The isolator of an IP65 motor controller is screwed from inside against the housing's top wall, and a seal between them must stop water that enters by the spindle's hole or the two screws. From the spindle's axis, wall and isolator both have an opening there, 10.5 mm in the wall and a 12.4 mm recess with an O-ring in the isolator, whose 10 mm spindle turns; the screws' metal inserts, with heads 6 mm wide and 1.2 mm high, stand on the isolator at (7.1, 7.1) and (-7.1, -7.1). Two ribs, 35 mm apart, set the gap, which is 1.33 mm at the axis but, as the wall leans, runs from 1.2 to 1.47 mm over 16 mm to either side, and 10,000 seals are needed a year.

One flat piece seals all three openings at once. It is a 32 mm square, which fits between the ribs with at least 1.5 mm on each side and leaves a band of at least 5.9 mm outside the screw heads.

The gap is not even, so the material must bear very different squeezes. Closed-cell EPDM foam 2 mm thick is pressed by a third at the axis, by 26% where the gap is widest and by 40% where it is narrowest.

The middle hole is 10.5 mm, as in the wall: it clears the turning spindle by 0.25 mm all round, and overlaps the 12.4 mm recess by almost 1 mm, which helps to keep the O-ring in. The screw holes are 6 mm, so the inserts' heads stand in them and the screws clamp metal, not foam.

A steel-rule die cuts outline and holes together.

The model, in build123d:

```python
"""Switch gasket."""

from build123d import *

SWITCH_GASKET, SWITCH_GASKET_R, SWITCH_GASKET_T = 32, 4, 2  # squeezed by a third
SWITCH_SCREW_R, SWITCH_SCREW_ANGLE = 10, 45
BLOCK_INSERT = dict(size=3, body=4, length=5.2, head=6, head_t=1.2)  # its head stands on the block
SHAFT_HOLE = 10.5
SWITCH_SCREWS = [Rot(0, 0, SWITCH_SCREW_ANGLE + turn) * Pos(SWITCH_SCREW_R, 0) for turn in (0, 180)]

with BuildPart() as gasket:
    with BuildSketch():
        RectangleRounded(SWITCH_GASKET, SWITCH_GASKET, SWITCH_GASKET_R)
    extrude(amount=SWITCH_GASKET_T)
    Hole(SHAFT_HOLE / 2)
    with Locations(*SWITCH_SCREWS):
        Hole(BLOCK_INSERT["head"] / 2)

result = gasket.part
```
